A 32 A, 380 V switch breaks each phase at two places in series. At each place a moving copper bridge meets a fixed copper strip, and both need a contact piece that stands up to the arc. The same piece serves both sides.

- The bridge and the strip are 10 mm wide and overlap by 6 mm along their length. The contact piece is centred on that overlap.
- With the switch open, the copper faces are 5.2 mm apart. Each break needs 2.75 mm of clear gap, after 0.3 mm is lost as the parts behind it give.
- A spring presses each closed pair with about 7.5 N, half of a bridge's 15 N. It can follow 0.8 mm of wear for each pair.
- A 32 A fuse protects the switch at a prospective 10 kA.
- No solder may be used.

With twelve in each switch, we need 360,000 a year.

Thickness is caught between gap and wear. The open copper faces are 5.2 mm apart and the gap has to start at 2.75 + 0.3 = 3.05 mm, so two tips may take 2.15 mm at most. At 1 mm each they leave 3.2 mm. The spring can follow 0.8 mm of wear on a pair, or 0.4 mm on each tip, and 0.6 mm of contact metal then still covers the copper.

The tip is a disc of 5 mm. On the 6 mm overlap that leaves 0.5 mm of copper at either end, and a round piece needs no turning to line it up. Its section of 19.6 mm² carries 32 A at 1.6 A/mm².

I chose silver-nickel because bare copper would oxidise and heat up at this light pressure, while pure silver welds more readily under an arc. The discs are pressed and sintered to shape. The flat back is resistance-welded to the copper, and the contact face has a 0.3 mm chamfer.

CAD program (CadQuery, mm):

```python
"""Contact tip."""

import cadquery as cq

TIP_D = 5
TIP_T = 1

tip = cq.Workplane("XY").circle(TIP_D / 2).extrude(TIP_T).faces(">Z").edges().chamfer(0.3)

result = tip
```
